- Joins a drone's leg to its skid.
- Datum: the skid's axis, 13 mm above the ground.
- Skid: 16 mm tube passing straight through, with a 3.2 mm cross hole square to skid and leg.
- Leg: 18 mm tube with 1.5 mm wall, square to the skid and leaning 19.5° from the vertical. It ends 11 mm from the datum and has a 3.2 mm hole at 31, parallel to the skid.
- Both joints must come apart with hand tools; M3 x 30 button screws and locknuts are in stock.
- Hard landing: 245 N vertically.
- A battery tray's clamp sits on the leg from 294 upward.
- Mud, grass and water get in everywhere.
- 4,000 a year.

Two crossing sockets with bolt seats, 4,000 times a year, suit a moulding in PA6-GF30. The mould parts through both axes, with one slide for the leg and one for each end of the skid.

The leg stands on a shoulder 11 mm from the skid's axis. Of the 245 N, 231 runs along the leg, and over the tube's end of 78 mm2 that is 3 MPa. The bolts therefore only keep the tubes in place. The 82 N across the leg is small for a socket 31 mm deep with a 2.6 mm wall.

The skid's sleeve is 26 mm long and 21 across, so it clears hard ground by 2.5 mm. Both bores have 0.2 mm of play and a lead-in.

Flat seats stand 12.5 mm either side of each bolt's middle. The 30 mm screws then cross 25 mm, and 5 mm is left for the locknut. A 14 mm core between the sockets avoids a thick lump in the middle.

The part in FreeCAD (millimetres):

```python
"""Skid tee. From the skid's axis, y runs along the skid and z up the leg, so z leans 19.5 degrees from the vertical."""

import math
import FreeCAD as App
import Part
from FreeCAD import Vector

RIB_DRAFT = 0.6  # on the core between the sockets
LEAD_IN = 0.5
M3_CLEAR = 3.4
SKID_D = 16
LEG_D = 18
LEG_FROM = 11
FIT_PLAY, COLLAR_OUT = 0.2, 23.4
TEE_D = 21
TEE_L = 26
TEE_H = 42
TEE_BOLT = 31
TEE_PAD = 8
TEE_SEAT = 12.5
LEG_SOCKET_CORE = 14


def tan(degrees):
    return math.tan(math.radians(degrees))


def post(d, start, end, angle=RIB_DRAFT):
    """A round post from z = start to z = end, d across at its end and wider at its start."""
    root = d / 2 + abs(end - start) * tan(angle)
    return Part.makeCone(root, d / 2, abs(end - start), Vector(0, 0, start), Vector(0, 0, end - start))


def pin(d, start, end):
    """A plain round from one point to another."""
    way = Vector(*end) - Vector(*start)
    return Part.makeCylinder(d / 2, way.Length, Vector(*start), way)


def leg_bore(start, end, d=LEG_D):
    """A bore for a tube of the landing gear, with a lead-in at its start."""
    r, c = (d + FIT_PLAY) / 2, math.copysign(LEAD_IN, end - start)
    lead_in = Part.makeCone(r + LEAD_IN, r, LEAD_IN, Vector(0, 0, start), Vector(0, 0, c))
    return lead_in.fuse(pin(2 * r, (0, 0, start + c), (0, 0, end)))


def skid_bore(side):
    return leg_bore(TEE_L / 2, 0, SKID_D).rotated(Vector(0, 0, 0), Vector(1, 0, 0), -90 * side)


collar = Part.makeCone(TEE_D / 2 - 1, COLLAR_OUT / 2, LEG_FROM + 1).multiFuse([
    pin(COLLAR_OUT, (0, 0, LEG_FROM + 1), (0, 0, TEE_H - 0.5)),
    Part.makeCone(COLLAR_OUT / 2, COLLAR_OUT / 2 - 0.5, 0.5, Vector(0, 0, TEE_H - 0.5)),
]).removeSplitter()

tee = pin(TEE_D, (0, -TEE_L / 2, 0), (0, TEE_L / 2, 0)).fuse(collar)
tee = tee.fuse(pin(TEE_PAD, (0, -TEE_SEAT, TEE_BOLT), (0, TEE_SEAT, TEE_BOLT)))
for turn in (90, -90):
    tee = tee.fuse(post(TEE_PAD - 1, 0, TEE_SEAT, 3).rotated(Vector(0, 0, 0), Vector(0, 1, 0), turn))
tee = tee.removeSplitter()

for side in (1, -1):
    tee = tee.cut(skid_bore(side))
tee = tee.cut(leg_bore(TEE_H, LEG_FROM))
tee = tee.cut(post(LEG_SOCKET_CORE, LEG_FROM, 0))
tee = tee.cut(pin(M3_CLEAR, (0, -TEE_L, TEE_BOLT), (0, TEE_L, TEE_BOLT)))
tee = tee.cut(pin(M3_CLEAR, (TEE_D, 0, 0), (-TEE_D, 0, 0)))

result = tee.removeSplitter()
Part.show(result)
```
